- Roof of a high-voltage cubicle, 500 wide and 980 deep; 150 a year.
- Datum: the middle of the cubicle's front edge; y runs back.
- The two side walls are 2 mm sheet with 3 mm inside bends. Each has a flange 40 wide at front and back, which this part must lap from inside.
- Front and rear covers are fixed by 4.8 tapping screws at x = ±230, 20 below the top; the same screws may hold this part.
- Busbar joints lie 340 below, between y = 390 and 810. Fitters must reach them from above with the cubicle in place, through an opening shut by a plate of 450 x 730.
- Control cables enter at x = 170, y = 130 through a grommet for a 40 hole in 2 mm sheet.
- An internal arc lifts it with 10 kPa before relief flaps open.

It is a lid with a large hatch, so what matters is the rim that is left. I fold 2 mm DC01 with a 40 mm flange down on all four sides. Those at front and back lie just inside the flanges of the walls. Over the other two the part is 495 wide, which leaves 0.5 to each wall, and its corners are notched to clear the walls' bends.

The opening is 400 x 680, from y = 250 to 930, over all the busbar joints. The closing plate laps it by 25, on six 3.9 pilot holes for tapping screws.

Four more pilots in the front and rear flanges line up with the covers' screws. An arc's 10 kPa on 0.48 m² is 4.8 kN, or 1.2 kN of shear a screw if these four hold the lid alone. But with free long sides the lid is too weak to span 976 from front to back: at y = 225, where the closing plate begins, 410 N m bends a flat 490 x 2 sheet with 1260 MPa, and DC01 yields at 280 at most. It would bow up and let hot gas out along both walls.

So each long side is screwed to its wall as well, through seven holes of 6 in its flange, 150 apart. The 4.8 x 13 tapping screws are driven from inside with an angle driver, before the covers and the closing plate go on, and take about 0.4 kN each. The sheet in front of the opening, 491 x 246, is then held on three edges, and bends with 0.36 x 0.01 x 491² / 2², or 217 MPa. Soft DC01 may keep a bulge from that, but the sides stay down.

I ask the walls' designer for 3.9 pilots to match, 20 below the top and from y = 40 to 940. Where another cubicle stands against a wall, its sheets need clear holes of 8 at the same points, for the screws' tips. The cable hole is a plain 40.

The model, in CadQuery:

```python
"""Feeder top."""

import cadquery as cq

SHEET = 2
PIPE_HOLE = 40
FLANGE = 40
SIDE_R = 3
PILOT = 3.9
HV_W = 500
HV_D = 980
HATCH_W, HATCH_L, HATCH_Y, HATCH_LAP = 400, 680, 590, 25
HATCH_SCREWS = [(s * (HATCH_W + HATCH_LAP) / 2, HATCH_Y + k * (HATCH_L / 2 - 40), 0) for s in (-1, 1) for k in (-1, 0, 1)]
CONTROL_INLET = (170, 130)
WALL_GAP = 0.5
SIDE_SCREWS = range(40, 941, 150)  # into the side walls, from inside
SCREW_HOLE = 6
SIDES = (-1, 1)


def cabinet_deck(width, depth):
    """The top, upside down; two flanges lap those of the sides, and two are screwed to the sides' webs."""
    length = width - 2 * (SHEET + WALL_GAP)
    notch = SHEET + SIDE_R  # clears the folds and the walls' bends
    inside = (
        cq.Workplane("XY", origin=(0, 2 * SHEET, SHEET))
        .box(length - 2 * SHEET, depth - 4 * SHEET, FLANGE - SHEET, centered=(True, False, False))
        .edges("<Z")
        .fillet(SHEET)
    )
    corners = (
        cq.Workplane("XY", origin=(0, depth / 2, 0))
        .rect(length, depth - 2 * SHEET, forConstruction=True)
        .vertices()
        .rect(2 * notch, 2 * notch)
        .extrude(FLANGE)
    )
    side_screws = (
        cq.Workplane("YZ", origin=(-width / 2, 0, 0))
        .pushPoints([(y, FLANGE / 2) for y in SIDE_SCREWS])
        .circle(SCREW_HOLE / 2)
        .extrude(width)
    )
    cover_screws = (
        cq.Workplane("XZ")
        .pushPoints([(s * (width - FLANGE) / 2, FLANGE / 2) for s in SIDES])
        .circle(PILOT / 2)
        .extrude(-depth)
    )
    return (
        cq.Workplane("XY", origin=(0, SHEET, 0))
        .box(length, depth - 2 * SHEET, FLANGE, centered=(True, False, False))
        .edges("<Z")
        .fillet(2 * SHEET)
        .cut(inside)
        .cut(corners)
        .cut(cover_screws)
        .cut(side_screws)
    )


def hatched_top(*inlets):
    hatch = (
        cq.Workplane("XY")
        .center(0, HATCH_Y)
        .rect(HATCH_W, HATCH_L)
        .extrude(SHEET)
        .edges("|Z")
        .fillet(15)
    )
    hatch_screws = cq.Workplane("XY").pushPoints(HATCH_SCREWS).circle(PILOT / 2).extrude(SHEET)
    entries = (
        cq.Workplane("XY")
        .pushPoints([(-x, y) for x, y in inlets])
        .circle(PIPE_HOLE / 2)
        .extrude(SHEET)
    )
    return cabinet_deck(HV_W, HV_D).cut(entries).cut(hatch).cut(hatch_screws)


result = hatched_top(CONTROL_INLET)
```
